- Gives a strong M6 thread to the walls of welded frame tubes, wherever a panel, bracket or guide is screwed on.
- The tubes are mild steel, 40 × 40 mm with 3 mm walls and 60 × 60 mm with 4 mm walls. Only the outside can be reached.
- Datum: the tube's outer face. Panels lie flat on it, so nothing may stand proud.
- Screws enter between 6 and 11 mm deep, and are tightened to about 9 kN.
- The part has to stay in place when a screw is taken out, and through painting.
- 52 in each machine, 260 a year.

A thread cut straight into a 3 mm wall has about 45 mm² in shear. At 136 MPa it yields at 6 kN, below the 9 kN of the screw. With 6 mm engaged the figure is 12 kN, so the thread needs its own body behind the wall.

The bush is a plain ring, 12 mm outside and 10 mm long, tapped M6 right through so that the longest screws can run out of its inner end. It sits in a 12.2 mm hole, flush with the outer face, and is welded there. S235 welds to the tube without trouble. Inside a 40 mm tube it stands only 7 mm into the hollow. The weld bead is ground flush, so that panels lie flat. What is left must reach 2 mm deep: round the bush that is 75 mm², which holds 10 kN at 136 MPa, above the 9 kN of the screw. After painting, an M6 tap is run through the thread, which heat and paint can tighten.

It is turned from bar: faced, drilled, tapped and parted off in one clamping, which suits 260 a year.

The model, in CadQuery:

```python
"""Tapped bush. Its inner end is at z = 0, and the tube's outer face at z = 10."""

import cadquery as cq

M6 = 6
TAPPED_BUSH_D = 12
TAPPED_BUSH_L = 10

result = (
    cq.Workplane("XY")
    .circle(TAPPED_BUSH_D / 2)
    .circle(M6 / 2)
    .extrude(TAPPED_BUSH_L)
)
```
